- Holds one long edge of a glass pane in a lantern door; two tabs a side.
- Datum: the inner, visible edge of the door stile; x outward over the stile, y back from its rear face.
- Stile: flat at the back from x 0 to 11, where its fold begins. Its leg stands 15 mm back from the rear face and leans in to x 10.3.
- Pane: 3 mm thick, 131.4 mm wide, 0.35 kg, edge at x 2.5, faces at y 0.76 and 3.76. It needs 1 mm of free play at this edge.
- The pane goes in from behind with the tabs already in place, and must come out again if it breaks, with hand tools.
- Nothing may show past x 0 from the front.
- Outdoors, warmed by lamps. 1,600 a year.

A clip that is opened perhaps once in its life can simply be bent, so this is soft copper, 0.76 mm, laser-cut with one fold. A 7 mm foot is soft-soldered to the stile, ending at x 10.5, just short of its fold.

The upright stands at x 3.5, which gives the pane its 1 mm. Its end stays straight while the glass goes in, and is then bent over by hand with a screwdriver blade: the stile's leg leaves 6 mm behind it, too little for a thumb.

The finger reaches back to x 0: 2.5 mm over the glass, and no further than the stile hides.

The tab is 10 mm wide at the root and 4 mm at the finger. The step lies 3 mm above the stile, so the metal folds there, near the back of the glass, and the solder joint is spared.

The model, in CadQuery:

```python
"""Door tab, drawn with its finger bent over the glass; it is made with the finger straight.

x = 0 is the upright's face toward the pane, at the brief's x 3.5, and x runs the other way, toward the pane; y is the brief's.
"""

import cadquery as cq

T = 0.76
GLASS = 3
GLASS_PLAY = 1
DOOR_LAP = 2.5
TAB_W = 10
TAB_FOOT = 7
FINGER_W, TAB_STEP = 4, 2.2  # the finger over the glass is narrower than its root, so that it folds at the step

lip, reach = GLASS + 1.5 * T, GLASS_PLAY + DOOR_LAP

# Section of the bent strip; the inside radius is one thickness.
tab = (
    cq.Workplane("XY")
    .moveTo(-TAB_FOOT, 0)
    .lineTo(-2 * T, 0)
    .tangentArcPoint((0, 2 * T), relative=False)
    .lineTo(0, GLASS)
    .tangentArcPoint((T, lip - T / 2), relative=False)
    .lineTo(reach, lip - T / 2)
    .lineTo(reach, lip + T / 2)
    .lineTo(T, lip + T / 2)
    .tangentArcPoint((-T, GLASS), relative=False)
    .lineTo(-T, 2 * T)
    .tangentArcPoint((-2 * T, T), relative=False)
    .lineTo(-TAB_FOOT, T)
    .close()
    .extrude(TAB_W / 2, both=True)
)

beside_finger = (
    cq.Workplane("XY")
    .pushPoints([(0, T + TAB_STEP, s * (TAB_W + FINGER_W) / 2) for s in (-1, 1)])
    .box(3 * reach, 3 * reach, TAB_W, centered=(True, False, True))
)

result = tab.cut(beside_finger)
```
